- The skeleton of a robot ring finger's first link, from the knuckle (datum, z = 0) to the middle joint at z = 45 mm.
- Knuckle: it swings on a 3 mm pin about a block 10.1 mm wide, in bushes 3 x 4.5 x 2 mm. Two pairs of 1 mm tendons pull it, 6.25 mm to either side, on a 4.7 mm pitch radius, and end on it.
- The block tilts sideways in a yoke, whose front lug stands on the palm side, 4.4 to 6.4 mm from the knuckle's axis. The lug is 6.8 mm wide at its round head and widens toward its foot. The link must clear it when bent to 90 degrees and spread by 20 to either side.
- Middle joint: it holds the next link's hub, 8.3 mm wide, on a 4 mm pin in bushes 4 x 5.5 x 3 mm.
- Four more tendons pass through to the outer joints. They must stay on their sheaves at both ends, whichever way the joints bend. One idler, on a 3 x 18 mm axle, helps.
- It carries a pad, a back cover with M1.6 screws at z = 12.5 on both sides, and a thin cable.
- Peak: 2.6 N m at the knuckle, 1,200 N from all tendons.
- At most 18.2 mm wide. Wet.

The tendons need the middle of the link, so the frame is two side rails, each 1.7 x 5 mm. The knuckle's 2.6 N m on both (14 mm³) makes 183 MPa, and the tendons' 1,200 N at most another 104, where the screws' holes weaken the rails. Aluminium would have little left over; 17-4PH has plenty, and it stands water. With pulleys, bars and clip in one piece, it is metal injection moulded. Slides core the pivots, which are then reamed in line.

At the knuckle the cheeks are themselves the pulleys, 10.8 mm across. Each groove runs on into a slot, round whose cheek the tendons' eyes are hitched. The edges that tendons cross when the finger spreads are crowned.

Two round bars, 4.9 mm thick, cross the link near its ends. The closing tendons pass behind them and so stay wrapped on the joints' sheaves. The idler's axle sits at z = 27, in diamond bosses that strengthen the rails round its hole. A clip on the back grips the cable.

The part in CadQuery (millimetres):

```python
"""Ring proximal frame."""

import math
import cadquery as cq

SIDES = (1, -1)
DRAFT = 1
LEAD_IN = 0.3  # chamfer at the mouth of every reamed bore
PRESS = 0.02
PROXIMAL = 45
HALF = 9  # half a finger's width
KNUCKLE_GAP = 6.7
DIAMOND, BOSS_OUT = (2.9, 4.4), 8.75  # bosses round the idler axles, in the seam: half diagonals, face
TAB_Z = 12.5
TENDON = 1
BUSH, PIP_BEARING = 4.5, 5.5  # outside diameters
PIP_BARREL = 11.5  # across ears and caps
EAR_IN, EAR_OUT = 4.2, 7.2
RAIL_IN, RAIL_OUT, RAIL_DEEP = 5.2, 6.9, 2.5  # side rails of a link
GUIDE_R = 2.45
MCP_BAR = (7.3, 11.4)
END_BAR = (-7.2, -10.7)
CLIP_GAP = 1.4
CLIP_Y = 3.2
CLIP_HIGH = 5
CLIP = (0, 9)  # (x, z)
EYE, LANE = 1.2, 0.55  # a tendon's hole, and half the width that a tendon takes on a drum
ARM = {"mcp": 4.7, "spread": 6.25}  # pitch radii of the pulleys
AXLE = 3
IDLER_SHARE = 0.61  # where the axle stands along a proximal link
MCP_X, MCP_EAR_D, MCP_EAR_WIDE = ARM["spread"], 10.8, 2.26  # the ears of a proximal link are its pulleys
CHEEK_DEEP, CHEEK_CUT = 5, 2.1  # on a finger they rise as flat cheeks; where the bevel of a cheek's inner edge begins
RIM_CROWN = (1.4, 42)  # on the ears' inner rims, which the passing tendons cross aslant; the block's lower edges have this radius too
GROOVE_CROWN = (2.5, 28)  # inside the ears' outer flanges


def tan(degrees):
    return math.tan(math.radians(degrees))


def polar(r, degrees):
    return r * math.cos(math.radians(degrees)), r * math.sin(math.radians(degrees))


def along_x(x=0.0, z=0.0, side=1, turn=0.0):
    """A plane for profiles of (radius, height) about the pivot axis at that height."""
    radial = cq.Vector(0, *polar(1, turn))
    return cq.Plane((x, 0, z), radial, radial.cross(cq.Vector(side, 0, 0)))


def spun(profile, plane):
    """A profile of (radius, height) revolved about the plane's Y."""
    return cq.Workplane(plane).polyline(profile).close().revolve(360, (0, 0), (0, 1))


def drafted(base, wide, high, deep, draft):
    """A rectangle that narrows with its height."""
    shrink = 2 * deep * tan(draft)
    return base.rect(wide, high).workplane(offset=deep).rect(wide - shrink, high - shrink).loft()


def slab(half, start, end, deep, middle=0.0, draft=DRAFT):
    """An oblong in x and z, drafted away from the parting at y = 0."""
    base = cq.Workplane("XZ", origin=(middle, 0, (start + end) / 2))
    return drafted(base, 2 * half, abs(end - start), deep, draft).mirror("XZ", union=True)


def bore_tool(z, half, d, how):
    """A bore along X, through a link."""
    r, deep = (d - PRESS) / 2, 2 * half
    mouth = [(0, -0.2), (r + LEAD_IN + 0.2, -0.2), (r, LEAD_IN)]
    end = [(r, deep + 0.2), (0, deep + 0.2)]
    if how == "core":
        end = [(r, deep - LEAD_IN), (r + LEAD_IN + 0.2, deep + 0.2), (0, deep + 0.2)]
    return spun(mouth + end, along_x(half, z, -1, 40))


def ear(z, side, barrel):
    """One cheek of a fork, which holds a bush: it narrows toward the hub."""
    r = barrel / 2
    profile = [(0, EAR_IN), (r - 0.7, EAR_IN + 0.12), (r, EAR_IN + 1.3), (r, EAR_OUT), (0, EAR_OUT + 0.12)]
    return spun(profile, along_x(0, z, side))


def rail(side, start, end):
    return slab((RAIL_OUT - RAIL_IN) / 2, start, end, RAIL_DEEP, side * (RAIL_IN + RAIL_OUT) / 2)


def bar_axis(near, far):
    return near + math.copysign(GUIDE_R, far - near)


def guide_bar(near, far, z=0.0, half=RAIL_IN + 0.5):
    """A round, polished bar, flattened where no tendon touches it. A closing tendon passes behind the bars on both sides of a joint, so it stays wrapped on the joint's sheave."""
    plane = cq.Plane((-half, 0, z + bar_axis(near, far)), (0, 0, 1), (1, 0, 0))
    bar = cq.Workplane(plane).circle(GUIDE_R).extrude(2 * half)
    return bar.intersect(slab(HALF, z + 2 * near - far, z + far, RAIL_DEEP))


def crowned(reach, face, side, crown, long=0.0):
    """A bar along X whose end is crowned toward its rim: round, or else a wall of that length."""
    radius, turn = crown
    rim = [(reach - polar(radius, turn)[1] + s, face + radius - c) for c, s in (polar(radius, t) for t in (0, turn / 2, turn))]
    section = (
        cq.Workplane(along_x(side=side))
        .moveTo(*rim[0])
        .threePointArc(rim[1], rim[2])
        .lineTo(reach, HALF)
        .lineTo(0, HALF)
        .lineTo(0, face)
        .close()
    )
    if long:
        return section.extrude(-side * long).mirror("XZ", union=True)
    return section.revolve(360, (0, 0), (0, 1))


def drum(side):
    return cq.Workplane("YZ").circle(ARM["mcp"] - TENDON / 2).extrude(side * HALF)


def groove_mouth(side):
    """What its crown takes off an ear's outer flange, at the pulley's rim and at the edges of a finger's cheek."""
    face = MCP_X + LANE - 0.04
    return (
        slab(LANE, -HALF, ARM["mcp"] + EYE, HALF, side * (MCP_X + LANE), draft=-DRAFT / 2)
        .cut(drum(side))
        .cut(crowned(MCP_EAR_D / 2, face, side, GROOVE_CROWN))
        .cut(crowned(CHEEK_DEEP, face, side, GROOVE_CROWN, HALF))
    )


def knuckle_ear(side):
    """A pulley whose flanges rise as a cheek; its groove runs on over the top as the slot for the tendons' eyes."""
    x, half, r, top = side * MCP_X, MCP_EAR_WIDE / 2, MCP_EAR_D / 2, KNUCKLE_GAP - 0.1
    cheek = cq.Workplane("XY", origin=(x, 0, 0)).box(2 * MCP_EAR_WIDE, 2 * CHEEK_DEEP, top, centered=(True, True, False))
    # a bevel clears the yoke's front lug
    bevel = (
        cq.Workplane("XY")
        .polyline([(x - side * half, -CHEEK_CUT), (x + side * LANE, -r), (x - side * half, -r)])
        .close()
        .extrude(top)
    )
    groove = slab(LANE - 0.03, -HALF, ARM["mcp"] + EYE, HALF, x, draft=-DRAFT / 2).cut(drum(side))
    return (
        cheek.cut(bevel)
        .union(crowned(r, MCP_X - half - 0.01, side, RIM_CROWN))
        .intersect(slab(half, -HALF, top + 0.2, HALF, x, draft=DRAFT / 2))
        .cut(groove)
        .cut(groove_mouth(side))
    )


def lead_clip(x, z, jaw=0.9, gap=CLIP_GAP):
    """Two jaws with a slot that grips a lead."""
    wide, high, inset = gap + 2 * jaw, 2 * jaw, CLIP_HIGH * tan(DRAFT)
    foot = cq.Sketch().rect(high, wide).vertices().fillet(0.3).reset()
    tip = cq.Sketch().rect(high - 2 * inset, wide - 2 * inset).vertices().fillet(0.3 - inset).reset()
    jaws = (
        cq.Workplane("ZX", origin=(x, 0, z))
        .placeSketch(foot, tip.moved(cq.Location(cq.Vector(0, 0, CLIP_HIGH))))
        .loft()
    )
    slot = drafted(cq.Workplane("ZX", origin=(x, CLIP_Y - gap / 2, z)), 4 * jaw, gap, CLIP_Y, -DRAFT)
    return jaws.cut(slot)


def diamond_boss(side, z):
    deep, long = DIAMOND
    start = RAIL_OUT - 0.3
    return (
        cq.Workplane("YZ", origin=(side * start, 0, z))
        .polyline([(deep, 0), (0, long), (-deep, 0), (0, -long)])
        .close()
        .extrude(side * (BOSS_OUT - start))
        .edges("|X")
        .fillet(1.2)
    )


def proximal_frame(length):
    axle = round(IDLER_SHARE * length)
    frame = guide_bar(*MCP_BAR).union(guide_bar(*END_BAR, length)).union(lead_clip(*CLIP))
    for side in SIDES:
        frame = (
            frame.union(rail(side, KNUCKLE_GAP - 0.5, length))
            .union(knuckle_ear(side))
            .union(ear(length, side, PIP_BARREL))
            .union(diamond_boss(side, axle))
        )
    threads = cq.Workplane("YZ", origin=(0, 0, TAB_Z)).circle(1.6 / 2).extrude(RAIL_OUT + 0.3, both=True)
    return (
        frame.cut(bore_tool(0, EAR_OUT, BUSH, "core"))
        .cut(bore_tool(length, EAR_OUT, PIP_BEARING, "core"))
        .cut(bore_tool(axle, BOSS_OUT, AXLE, "ream"))
        .cut(threads)
    )


result = proximal_frame(PROXIMAL)
```
